The upper arm of a rescue robot is a pair of parallel rails, each 10 mm thick, with inner faces 120 mm apart. Something has to tie their rear edges together near the middle of the arm and carry the elbow motor's driver between them. From the middle of this place, the rails' edges have M3 threads 22 mm up and down the arm and 65 mm to each side. The driver is 44 × 42 × 16 mm, weighs 55 g and warms up; its middle lies 20 mm toward the right rail, and it has two ears for M3 screws at opposite corners, 17 mm along and 26 mm across from its own middle. The forearm hangs to one side and twists the arm with about 4 N m. Rubble may strike from behind. The yearly need is two.

A twist of 4 N m is small, and the plate's main task is to hold the rails parallel. It takes pull, push and racking in its own plane, so it needs no folds or ribs. I use 3 mm 6061, laser-cut to 60 × 140 mm, which reaches the outer faces of both rails.

Two screws in each rail stand 44 mm apart, so the joint resists turning as well as sliding. A single screw a side would let the rails rack like a parallelogram.

The driver's screws thread straight into the plate. With a 0.5 mm pitch, 3 mm holds six turns, enough for 55 g, and no loose nuts are needed inside the arm. The case lies flat on the metal, so the plate carries its heat away, and it also shields the driver from behind. Black paint helps it to radiate.

The part in CadQuery (millimetres):

```python
"""Rear cross plate."""

import cadquery as cq

CLEARANCE = {2.5: 2.9, 3: 3.4, 4: 4.5, 5: 5.5, 6: 6.6}
DRIVER_SCREW = (17, 26)
LINK_T = 10
ARM_Y = 60
CROSS_X, CROSS_W, CROSS_T = (258, 232), 60, 3  # rear and front cross plate
CROSS_SCREW_X = ((236, 280), (230, 254))
ARM_BOX_Y = -20  # the driver's middle, toward the right rail; a camera hub sits toward the left rail on the front cross plate, so that the plugs of both have room


shifted = lambda points, by: [(x + by[0], y + by[1]) for x, y in points]


def cross_holes(k):
    return [(x - CROSS_X[k], s * (ARM_Y + LINK_T / 2)) for x in CROSS_SCREW_X[k] for s in (1, -1)]


BOX_EARS = [(k * DRIVER_SCREW[0], k * DRIVER_SCREW[1]) for k in (1, -1)]

plate = (
    cq.Workplane("XY")
    .box(CROSS_W, 2 * (ARM_Y + LINK_T), CROSS_T, centered=(True, True, False))
    .edges("|Z")
    .fillet(3)
    .faces(">Z")
    .workplane(origin=(0, 0, CROSS_T))
    .pushPoints(cross_holes(0))
    .hole(CLEARANCE[3])
    .faces(">Z")
    .workplane(origin=(0, 0, CROSS_T))
    .pushPoints(shifted(BOX_EARS, (0, ARM_BOX_Y)))
    .hole(3)
)

result = plate
```
